The wheels of a rail trolley are nylon, each clamped against a metal hub by six M6 screws from outside. Nylon creeps under small screw heads, so a piece is needed between the heads and the wheel.

- It lies on the wheel's flat web, at the bottom of a recess 96 mm across.
- The wheel's centre bore is 35 mm. A washer 25 mm across and its screw, inside that bore, must come out without loosening the wheel.
- The screws stand on a 58 mm circle, equally spaced. Their heads are 10 mm across.
- The joint passes up to 8 N m of drive torque and 660 N of wheel load.
- It sees water and brake dust.

We need 30 a year.

This piece only has to spread six screw heads over nylon, so a flat ring does it. It is laser cut from 4 mm 6061-T6, which resists damp and needs no machining.

The outside is 78 mm, which leaves 9 mm to the recess wall. The 38 mm hole is wider than the wheel's 35 mm bore, so the axle screw and its 25 mm washer come out past it. The band between is 20 mm wide, with the screw circle in its middle.

Six 6.6 mm holes clear the M6 screws. A bare head would press on about 44 mm² of nylon. The ring offers 3,440 mm², or 573 mm² a screw, about thirteen times as much, so the nylon creeps less and the clamp lasts longer. Drive torque adds little: 8 N m at 29 mm radius is 46 N a screw.

The part in build123d (millimetres):

```python
"""Wheel ring."""

import math
from build123d import *

CLEAR = {3: 3.4, 4: 4.5, 5: 5.5, 6: 6.6, 8: 9}
HUB_D = 78
HUB_SPIGOT_D = 35
RING_T = 4
WHEEL_BOLTS, WHEEL_PCD = 6, 58


def circle_of(diameter, count, start, *z):
    turns = [math.radians(start + 360 * k / count) for k in range(count)]
    return [(diameter / 2 * math.cos(t), diameter / 2 * math.sin(t), *z) for t in turns]


def pierce(diameter, spots):
    """Round holes in the sketch that is being built."""
    with Locations(*[spot[:2] for spot in spots]):
        Circle(diameter / 2, mode=Mode.SUBTRACT)


with BuildPart() as ring:
    with BuildSketch():
        Circle(HUB_D / 2)
        pierce(HUB_SPIGOT_D + 3, [(0, 0)])
        pierce(CLEAR[6], circle_of(WHEEL_PCD, WHEEL_BOLTS, 30))
    extrude(amount=RING_T)

result = ring.part
```
